Wanted: the right-hand propeller of a twin-motor aircraft, 3,000 a year. It is to be 203 mm (8 in) across with 127 mm (5 in) pitch, two-bladed, turning clockwise as seen from ahead.

The datum is the hub's rear face on the shaft's axis. Behind it lies a flat backplate. A 5 mm stud passes through, and a 10 mm washer with an M5 nut clamps you from the front, 9 mm forward of the datum. A spinner of 16 mm radius covers the hub; each blade leaves it through a slot about 15 mm wide that reaches from 1.6 mm behind the datum to 10.4 mm ahead of it.

The motor drives at 16,000 rpm, with 0.13 N·m lasting and 0.2 N·m for 10 s, and thrust reaches 15 N.

Bending and centrifugal pull together govern the material. A blade of about 3.0 g, with its centre at 49 mm, pulls with some 410 N at 16,000 rpm. Over 34 mm² at the spinner's edge that is 12 MPa, and half the thrust adds roughly 25 MPa in bending. Glass-filled nylon carries this and stays stiff, and moulding repeats the twist exactly.

The blade follows the 127 mm pitch along most of its length. Near the hub the true angle would grow too steep for the slot, so it is held at 32°. There the blade is 11 mm wide as seen along the shaft, inside the 15 mm slot. Width peaks at about 20 mm near half radius, and thickness falls from 3.5 mm at the spinner to about 1 mm at the tip.

The hub is 13 mm across and 9 mm long. Its 5.1 mm bore is drilled after moulding, so that it runs true on the stud.

The part in build123d (millimetres):

```python
"""Right propeller."""

import math
from functools import cache
from build123d import *

SIDES = (1, -1)  # upper and lower skin
DRAFT = 1
EDGE = 3  # default thickness of a trailing edge; the blade sets its own, 0.85
PROP_HUB = 9
PROP_HUB_D = 13
PROP_BORE, PROP_PITCH, PROP_ROOT_ANGLE, BLADE_Z = 5.1, 127, 32, 4.7
BLADE = [(4, -4, 4, 3.8), (16, -6, 7, 3.5), (30, -8.5, 9.5, 2.8), (48, -9.5, 11, 2.1), (70, -7.5, 9.5, 1.6), (88, -4, 7, 1.2), (101.5, 1, 4.5, 0.9)]


def tan(degrees):
    return math.tan(math.radians(degrees))


def row_at(rows, at):
    """The row at this value of the first column, on curves that pass through the given rows and never overshoot them."""
    steps = [b[0] - a[0] for a, b in zip(rows, rows[1:])]
    rates = [[(v - u) / h for u, v in zip(a, b)] for a, b, h in zip(rows, rows[1:], steps)]
    slopes = [rates[0], *([2 * p * q / (p + q) if p * q > 0 else 0 for p, q in zip(a, b)] for a, b in zip(rates, rates[1:])), rates[-1]]
    k = max([0] + [i for i in range(len(steps)) if rows[i][0] <= at])
    h = steps[k]
    t = (at - rows[k][0]) / h
    return [(1 + 2 * t) * (1 - t) ** 2 * a + t * (1 - t) ** 2 * h * p + t * t * (3 - 2 * t) * b + t * t * (t - 1) * h * q for a, b, p, q in zip(rows[k], rows[k + 1], slopes[k], slopes[k + 1])]


def even(rows, count, start=None, end=None):
    start, end = start or rows[0][0], end or rows[-1][0]
    return [row_at(rows, start + (end - start) * i / (count - 1)) for i in range(count)]


def curve(points, tangents=None):
    return Edge.make_spline([Vector(p) for p in points], tangents and [Vector(t) for t in tangents], parameters=list(range(len(points))), scale=False)


def foil_z(share, thick, camber, side, edge=EDGE):
    """Height of the upper (1) or lower (-1) skin at a share of the chord: NACA four-digit thickness on a mean line."""
    half = 5 * thick * (0.2969 * share ** 0.5 - 0.126 * share - 0.3516 * share ** 2 + 0.2843 * share ** 3 - 0.1036 * share ** 4)
    return camber * thick * 5.7 * share * (1 - share) * (1 - 0.7 * share) + side * (half + edge / 2 * share)


def foil(x, lead, trail, thick, camber=0.0, inset=0.0, end=1.0, edge=EDGE, slope=0.0):
    """An aerofoil across x, drawn in by inset, and cut off at a share of the chord. slope shears it about y = 0."""
    edges, ends = [], []
    for side in SIDES:
        points = []
        for k in range(9):
            share = (k / 8) ** 2 * end
            y = lead + (trail - lead) * share + inset * (1 - k / 4)
            points.append(Vector(x, y, foil_z(share, thick, camber, side, edge) - side * inset * min(k / 2, 1) - slope * y))
        edges.append(curve(points, [(0, 0, side * (thick * 0.186 - inset / 2)), (points[-1] - points[-2]) * 1.07]))
        ends.append(points[-1])
    return Wire([*edges, Edge.make_line(*ends)])


def blade_slope(radius):
    return min(PROP_PITCH / (2 * math.pi * radius), tan(PROP_ROOT_ANGLE))


def blade_rows():
    """Radius, and the edges as seen along the shaft, with the thickness along it."""
    return [(r, lead / (k := math.hypot(1, blade_slope(r))), trail / k, thick * k) for r, lead, trail, thick in even(BLADE, 14)]


@cache
def make_right_propeller():
    """8 x 5 inch. The leading edge of the blade on +x lies toward -y."""
    blade = Solid.make_loft([foil(r, lead, trail, thick - 0.25, 0.15, edge=0.85, slope=blade_slope(r)) for r, lead, trail, thick in blade_rows()])
    with BuildPart() as propeller:
        with BuildSketch(Plane.XY.offset(PROP_HUB / 2)):
            Circle(PROP_HUB_D / 2)
        extrude(amount=PROP_HUB / 2, both=True, taper=DRAFT)
        with Locations((0, 0, BLADE_Z)):
            with PolarLocations(0, 2):
                add(blade)
        Hole(PROP_BORE / 2, 2 * PROP_HUB)
    return propeller.part


result = make_right_propeller()
```
